This link of a handling arm joins the shoulder to the elbow, 600 mm above it. The datum is the shoulder reducer's output face on its axis: 134 mm across, pilot 80, eight M10 threads on 106. The elbow reducer's face lies 32 mm further outboard: 102 across, pilot 56, eight M8 threads on 80. Both patterns start 22.5° from forward; up is 90°. Round each face, and ending 2 mm inboard of it, lies the reducer's case, against which the link turns: 174 mm across at the shoulder, 136 at the elbow.

The link must strike two stops with 4 mm buffers. The shoulder's is fixed, 95 to 120 mm out, at 212° to 268°, its top 46 mm outboard; travel is −90° to +160°, forward positive. The elbow's turns with the forearm, 73 to 103 mm out, at 11° to 49° at zero, its top 45 mm outboard; travel is −205° to +85°. Peak moments are 1,500 N m in the swing plane and 1,200 sideways. A 16.5 mm cable trunk climbs the outboard side. Each of its clamps takes two M4 screws 36 mm apart, and its cover four on 74 × 110 mm; an earth lead under the cover needs an M5 thread. We need 1,500 a year, for oily workshops.

Two offset joint faces and a long, light span suit a hollow A356 sand casting in T6; 1,500 a year repays the pattern and core box. The shank is 104 × 80 mm with 12 mm faces.

Six 40 mm holes carry the core, and later let clamps reach in for milling. They also set the weakest section, and so the shank's depth. Sideways, a 54 mm shank with 8 mm faces would see 1,200 N m / 23 cm³ = 52 MPa, corners taken as square. At the holes' edges it would rise about 2.2 times, to some 115 MPa, nearly twice an estimated endurance of 60 MPa: the arm could crack there. With 80 mm and 12 mm faces, the edges see 2.2 × 1,200 N m / 51 cm³ = 52 MPa. That is still close to the endurance, so it needs a fatigue test. The extra 26 mm lie outboard, away from the stops, and with the thicker faces add about 3 kg. Clamps and cover sit further out too, so the harness designer is asked to lead the trunk 26 mm further out, with as much more length at either end of the arm.

The inner face lies 50 mm outboard of the datum, 4 mm clear of the taller stop. Two cast lugs reach back to 20 mm and overlap the stops by 26 and 25 mm. Open pockets of 132 and 102 mm let the reducer screws in from outside, through flanges 22 and 20 mm thick. Cable clamps screw on 232 and 378 mm up, with threads for a cable cover between them.

CAD program (build123d, mm):

```python
"""Lower arm. The origin lies on the shoulder's axis (J2), with x forward, z up and -y outboard.

The brief's datum, the shoulder reducer's output face, lies at y = -68. J3 is the elbow.
"""

from collections import namedtuple
from functools import cache
from math import cos, radians, sin
from build123d import *

def polar(d, *angles):
    return [(d / 2 * cos(radians(a)), d / 2 * sin(radians(a))) for a in angles]


def circle_of(d, count, start=0):
    return polar(d, *(start + 360 * k / count for k in range(count)))


def corners(width, height, x=0, y=0):
    return [(x + i * width / 2, y + j * height / 2) for i, j in ((1, 1), (-1, 1), (-1, -1), (1, -1))]


Bolts = namedtuple("Bolts", "size length grip spots z way", defaults=(0, 1))
Ring = namedtuple("Ring", "bore outer width")
Thread = namedtuple("Thread", "pitch head socket clearance counterbore")
METRIC = {3: Thread(0.5, 5.5, 2.5, 3.4, 6.2), 4: Thread(0.7, 7, 3, 4.5, 7.6), 5: Thread(0.8, 8.5, 4, 5.5, 9.5), 6: Thread(1, 10, 5, 6.6, 11),
          8: Thread(1.25, 13, 6, 9, 14), 10: Thread(1.5, 16, 8, 11, 17.5), 12: Thread(1.75, 18, 10, 13.5, 20), 16: Thread(2, 24, 14, 18, 26)}
LEAD_IN = 0.5
STOCK = 3  # machining stock on castings
MARK = (2, 1.5)  # drilled witness marks: a pair lines up across each joint at its zero
TOOTHED = {4: Ring(4.3, 8, 0.5), 5: Ring(5.3, 10, 0.6), 8: Ring(8.4, 15, 0.8)}  # DIN 6798 A washers for earth contact, drawn flat
EARTH_BOLT, EARTH_SEAT = Bolts(5, 8, TOOTHED[5].width, [(0, 0)]), 13  # each seat is kept free of paint
LOWER_ARM = 600
UP = Location()
RIGHT = Location(Plane.XZ)
FLIP = Rot(180, 0, 0)
ARM_TOP = Pos(0, 0, LOWER_ARM) * RIGHT
Clamp = namedtuple("Clamp", "bore rise length bolts")
ARM_CLAMP = Clamp(16.5, 16, 22, Bolts(4, 35, 29.5, [(0, -18), (0, 18)]))
J2_FACE = 68
J2_D = 174
J2_PILOT = 80
J2_OUTPUT = Bolts(10, 40, 22, circle_of(106, 8, 22.5), J2_FACE)
ARM_IN, ARM_OUT, ARM_WALL, CORE_HOLE, CORE_HOLES = 118, 198, 12, 40, (160, 305, 450)  # depth and faces are set by fatigue at the core holes
ARM_MID = (ARM_IN + ARM_OUT) / 2
ARM_OUTLINE = [(93, -93, 92), (93, 32, 90), (50, 100, 150), (50, 520, 150), (70, 570, 70), (70, 670, 69), (-70, 670, 69), (-70, 570, 70), (-54, 520, 150),
               (-54, 220, 200), (-106, 75, 120), (-86, -93, 92)]
ARM_ROOM = [(41, 100, 12), (41, 525, 12), (-45, 525, 12), (-45, 220, 200), (-88, 100, 12)]  # it follows the swelling with an even wall
J2_POCKET, J3_POCKET = 132, 102
GATE_FLAT = -90.5  # a small flat where the gate is milled off
J3_FACE = 100
J3_D = 136
J3_PILOT = 56
J3_OUTPUT = Bolts(8, 35, 20, circle_of(80, 8, 22.5), J3_FACE)
J2_LUG, J3_LUG, LUG_FACE = polar(150, 118, 72) + polar(232, 72, 95, 118), polar(116, 282, 258) + polar(212, 258, 282), 88  # they meet the stop blocks just beyond the travel
ARM_CLAMPS = [RIGHT * Pos(0, z, ARM_OUT) * Rot(0, 0, 90) for z in (232, 378)]
DUCT_T = 1.5
DUCT_BOLTS = Bolts(4, 8, DUCT_T + TOOTHED[4].width, corners(74, 110, 0, CORE_HOLES[1]), ARM_OUT)
ARM_EARTH = RIGHT * Pos(-18, 345, ARM_OUT - 1.5)  # under the cable cover


def outline(frame, points, z=0):
    """A sketch through corners (x, y) or (x, y, radius)."""
    with BuildSketch(Plane(frame).offset(z)) as sketch:
        turn = sum(a[0] * b[1] - a[1] * b[0] for a, b in zip(points, points[1:] + points[:1]))
        Polygon(*[p[:2] for p in (points if turn > 0 else points[::-1])], align=None)
        for x, y, radius in (p for p in points if len(p) == 3):
            fillet(sketch.vertices().sort_by_distance((x, y, 0))[0], radius)
    return sketch.sketch


def eased(points, radius):
    return [(x, y, radius) for x, y in points]


def prism(frame, points, z0, z1, taper=0, mode=Mode.ADD):
    """An outline extruded from z0 to z1, narrowing by taper on the way."""
    start = frame * Pos(0, 0, z0)
    if z1 < z0:
        start, points = start * FLIP, [(p[0], -p[1], *p[2:]) for p in points]
    with BuildPart() as solid:
        extrude(outline(UP, points), amount=abs(z1 - z0), taper=taper)
    add(start * solid.part, mode=mode)


def broken(profile, size=LEAD_IN):
    """A profile of (diameter, z) as (radius, z), with its square outside corners chamfered; a third number is that corner's own chamfer."""
    points = [Vector(p[0] / 2, p[1]) for p in profile]
    turn = sum(a.cross(b).Z for a, b in zip(points, points[1:] + points[:1]))
    result = []
    for k, here in enumerate(points):
        back, on = points[k - 1] - here, points[(k + 1) % len(points)] - here
        square = abs(back.dot(on)) < 1e-6 and on.cross(back).Z * turn > 0 and here.X > 0 and min(back.length, on.length) > 2.5 * size
        cut = profile[k][2] if len(profile[k]) == 3 else size * square
        result += [here + back.normalized() * cut, here + on.normalized() * cut] if cut else [here]
    return [(p.X, p.Y) for p in result]


def turned(profile, frame=UP, edge=LEAD_IN, mode=Mode.ADD):
    revolve(outline(frame * RIGHT, broken(profile, edge)), Axis(frame), mode=mode)


def rod(frame, d, z0, z1, spots=((0, 0),), mode=Mode.ADD):
    with Locations([frame * Pos(x, y, (z0 + z1) / 2) for x, y in spots]):
        Cylinder(d / 2, abs(z1 - z0), mode=mode)


def hole(frame, d, z0, z1, spots=((0, 0),)):
    rod(frame, d, z0, z1, spots, Mode.SUBTRACT)


def seat(frame, d, mouth, floor):
    """A bore with a lead-in at its mouth."""
    inward = LEAD_IN if floor > mouth else -LEAD_IN
    turned([(0, mouth), (d + 2 * LEAD_IN, mouth), (d, mouth + inward), (d, floor), (0, floor)], frame, 0, Mode.SUBTRACT)


def thread_depth(bolts):
    return round(bolts.length - bolts.grip + 1.5 * METRIC[bolts.size].pitch + 0.5)


def tapped(bolts, frame=UP):
    pitch, end = METRIC[bolts.size].pitch, bolts.z - bolts.way * thread_depth(bolts)
    hole(frame, bolts.size, bolts.z, end, bolts.spots)
    hole(frame, round(bolts.size - pitch + 0.01, 1), end, end - bolts.way * 2 * pitch, bolts.spots)


def cleared(bolts, frame=UP, sunk=0):
    thread, head = METRIC[bolts.size], bolts.z + bolts.way * bolts.grip
    hole(frame, thread.clearance, bolts.z, head, bolts.spots)
    if sunk:
        hole(frame, thread.counterbore, head, head + bolts.way * sunk, bolts.spots)


def marked(point, normal):
    hole(Location(Plane(point, z_dir=normal)), MARK[0], 2, -MARK[1])


def earthed(frame):
    """The spot face and thread of an earth screw."""
    hole(frame, EARTH_SEAT, 0, 3)
    tapped(EARTH_BOLT, frame)


def faced(frame, z, way=1):
    """Takes off what stands beyond z."""
    split(bisect_by=Plane(frame).offset(z), keep=Keep.BOTTOM if way > 0 else Keep.TOP)


def level(part, axis, value):
    return part.edges().filter_by(lambda e: all(abs(e.position_at(t).dot(axis.direction) - value) < 0.01 for t in (0, 0.3, 1)))


@cache
def lower_arm_form():
    with BuildPart() as form:
        for face in (ARM_IN, ARM_OUT):
            prism(RIGHT, ARM_OUTLINE, ARM_MID, face, 2)
        fillet(level(form, Axis.Y, -ARM_IN) + level(form, Axis.Y, -ARM_OUT), 7)
        turned([(0, ARM_MID - 8), (J2_D + 6, ARM_MID - 8), (J2_D - 2, J2_FACE - STOCK), (0, J2_FACE - STOCK)], RIGHT, 0)
        turned([(0, ARM_MID - 8), (J3_D - 1, ARM_MID - 8), (J3_D - 5, J3_FACE - STOCK), (0, J3_FACE - STOCK)], ARM_TOP, 0)
        for frame, points in ((RIGHT, J2_LUG), (ARM_TOP, J3_LUG)):
            with BuildPart() as lug:
                prism(frame, eased(points, 8), ARM_IN + 2, LUG_FACE, 6 if points is J2_LUG else 2)
                fillet(level(lug, Axis.Y, -LUG_FACE), 3)
                if points is J2_LUG:  # it blends into the arm's face
                    prism(frame, corners(118, 90, -9, 90), ARM_IN, ARM_IN + 2)
                    fillet(level(lug, Axis.Y, -ARM_IN).filter_by(lambda edge: edge.length < 80), 6)
    return form.part


@cache
def lower_arm_room():
    with BuildPart() as room:
        for face in (ARM_IN + ARM_WALL, ARM_OUT - ARM_WALL):
            prism(RIGHT, ARM_ROOM, ARM_MID, face, 2)
        fillet(level(room, Axis.Y, -ARM_IN - ARM_WALL) + level(room, Axis.Y, ARM_WALL - ARM_OUT), 3)
        rod(RIGHT, CORE_HOLE, ARM_IN, ARM_OUT, [(0, z) for z in CORE_HOLES])
    return room.part


with BuildPart() as arm:
    add(lower_arm_form())
    add(lower_arm_room(), mode=Mode.SUBTRACT)
    for frame, bolts, d, pocket, pilot in ((RIGHT, J2_OUTPUT, J2_D, J2_POCKET, J2_PILOT), (ARM_TOP, J3_OUTPUT, J3_D, J3_POCKET, J3_PILOT)):
        hole(frame, d + 4, J2_FACE - 5, bolts.z)
        hole(frame, pocket, bolts.z + bolts.grip, ARM_OUT)
        seat(frame, pilot, bolts.z, bolts.z + bolts.grip)
        cleared(bolts, frame)
    for place in ARM_CLAMPS:
        tapped(ARM_CLAMP.bolts, place)
    hole(RIGHT, DUCT_BOLTS.size, ARM_OUT, ARM_OUT - ARM_WALL - 4, DUCT_BOLTS.spots)
    earthed(ARM_EARTH)
    faced(UP, GATE_FLAT, -1)
    marked((J2_D / 2 - 0.5, -J2_FACE - 4, 0), (1, 0, 0))
    marked((2 - J3_D / 2, -J3_FACE - 4, LOWER_ARM), (-1, 0, 0))

result = arm.part
```
